On a coffee bar, an upright post holds the dripper over the carafe. Its foot must not stand in the coffee that collects on the pad below, so something has to carry it.

- Post foot: 36 mm wide and 34 mm deep, flat, with its corners rounded to 10 mm. It has to stand 6 mm above the pad.
- Two M5 screws come up through the pad into the post, 18 mm apart, front to back, on the post's centre line.
- A round platform begins 28 mm in front of the post's centre.
- A knock of 50 N at the dripper, 268 mm above the pad, mustn't crush or tilt it.
- It is wet daily, wiped, and seen by customers.
- 120 a year.

The post's screws clamp this piece between two flat faces, so a plain plate is enough. I cut it by laser from 6 mm aluminium, which gives the height without machining the faces. The holes are drilled in a jig. Tumbling takes off the sharp edges, and anodising protects it from coffee.

It is 46 x 44 mm, a step of 5 mm along the post's sides and 10 mm at its rounder corners. In front it still stays 6 mm off the platform, so a cloth can pass. The corners have a 3 mm radius.

The two holes are 5.5 mm, clear for M5, so the screws pull the post down through the plate. A knock of 50 N gives 13 N m at the foot, which the plate takes as pressure only: the post's whole foot lies on solid metal except at the two holes.

CAD program (CadQuery, mm):

```python
"""Post plinth, drawn where it lies: z = 0 is the underside of the 8 mm pad, the post's centre is at x = 0, y = -468, and the front looks to -Y."""

import cadquery as cq

PAD_T = 8
POST_Y = -468
PLINTH = (46, 44, 6)

CLEARANCE = {2: 2.4, 3: 3.4, 4: 4.5, 5: 5.5, 6: 6.6}

POST_SCREWS = [(0, -9), (0, 9)]

plinth = (
    cq.Workplane("XY", origin=(0, POST_Y, PAD_T))
    .rect(*PLINTH[:2])
    .extrude(PLINTH[2])
    .edges("|Z")
    .fillet(3)
    .faces(">Z")
    .workplane(origin=(0, POST_Y, PAD_T + PLINTH[2]))
    .pushPoints(POST_SCREWS)
    .hole(CLEARANCE[5])
)

result = plinth
```
